Both ends of an outdoor breaker's beam, a folded channel 348 mm wide inside with 8 mm inner corners at the top, are shut against rain by flat 2 mm covers on 3 mm gaskets, which need something to seal and screw against. Measured from the beam's centreline and lower edge, the space inside reaches from 10 to 234 mm up, and each cover has eight M6 screws, at 0 and ±163 mm across and 20, 122 and 224 mm up, without one in the middle; it should come to rest on the beam's end with the gasket squeezed to 2.5 mm. Before the covers go on, the linkage is slid in lengthwise, up to 141 mm off centre and between 78 and 207 mm up. At the right-hand end the gas filling valve is then screwed in through the same opening, with its axis 70 mm off centre and 45 mm up; its 27 mm hexagon passes the rim as it turns. 600 pieces are needed a year.

The cover needs a flat, threaded rim inside the beam, and the linkage needs a way through it. One frame gives both: 348 x 224 mm, laser-cut from 8 mm S235, welded in from inside and galvanised with the beam.

I set it back 2.5 mm from the beam's end. The cover then stops on the beam just as the gasket reaches its squeezed thickness. The screws pull 10 to 11 mm inside that stop, so they are tightened only until the cover rests; more would bend its 2 mm sheet inward.

An M6 x 12 screw loses 2 mm in the cover and 2.5 mm in the gasket, so 7.5 mm of thread is left, and 8 mm of plate takes it all.

The window is 304 x 187 mm with 12 mm corners. It reaches 152 mm off centre and 214 mm up, which clears the linkage by 11 mm at the side and 7 mm above. The land that remains is 22 mm wide at the sides, 20 mm above and 17 mm below. The screws run along its middle, but below they lie 1.5 mm nearer the window, with 4 mm of plate between hole and edge.

The filling valve sets the window's lower edge, at 27 mm up. With 20 mm of land below as well, the edge would lie 15 mm below the valve's axis, but the hexagon's corners reach 15.6 mm and would catch on it by 0.6 mm. At 27 mm up, 18 mm below the axis, they clear it by 2.4 mm. The gasket goes on after the valve, so its own edge can stay at 30 mm up; the 3 mm that overhang the land do no harm.

CAD program (build123d, mm):

```python
"""End frame. Welded from inside, and set back so that the cover seats on the beam when its gasket is squeezed"""

from math import dist
from build123d import *

BEAM_W = 360
BEAM_H = 240
BEAM_T, BEAM_BEND, FLOOR_T = 6, 8, 10
BEAM_INSIDE = BEAM_W - 2 * BEAM_T
END_FRAME_T, END_OPENING, END_OPENING_Z = 8, (304, 187), 120.5  # its lower edge, at 27, clears the filling valve's hexagon
END_SCREWS = [(i * 163, BEAM_H / 2 + 2 + j * 102) for i in (-1, 0, 1) for j in (-1, 0, 1) if i or j]
ON_BASE = (Align.CENTER, Align.CENTER, Align.MIN)


def outline(*points, plane=Plane.XY):
    """A closed outline through (u, v) or (u, v, corner radius); a negative radius is a chamfer."""
    with BuildSketch(plane) as sketch:
        Polygon(*[p[:2] for p in points], align=None)
        for radius in sorted({p[2] for p in points if any(p[2:])}):
            spots = [p[:2] for p in points if p[2:] == (radius,)]
            (fillet if radius > 0 else chamfer)([v for v in sketch.vertices() if any(dist((v.X, v.Y), s) < 1e-4 for s in spots)], abs(radius))
    return sketch.sketch


def panel(wide, high, radius=0, at=(0, 0), plane=Plane.XY):
    with BuildSketch(plane) as sketch:
        with Locations(at):
            RectangleRounded(wide, high, radius) if radius else Rectangle(wide, high)
    return sketch.sketch


def boss(diameter, start, end, places=((0, 0),), plane=Plane.XY, mode=Mode.ADD):
    """Round bosses at places on a plane, from start to end along its normal."""
    with Locations(*[plane.location * Pos(u, v, min(start, end)) for u, v in places]):
        Cylinder(diameter / 2, abs(end - start), align=ON_BASE, mode=mode)


def drill(diameter, start, end, places=((0, 0),), plane=Plane.XY):
    boss(diameter, start, end, places, plane, Mode.SUBTRACT)


thick = END_FRAME_T
hole = 6

half, top = BEAM_INSIDE / 2, BEAM_H - BEAM_T
with BuildPart() as frame:
    extrude(outline((-half, FLOOR_T), (half, FLOOR_T), (half, top, BEAM_BEND), (-half, top, BEAM_BEND)), thick)
    extrude(panel(*END_OPENING, 12, (0, END_OPENING_Z)), thick, mode=Mode.SUBTRACT)
    drill(hole, 0, thick, END_SCREWS)

result = frame.part
```
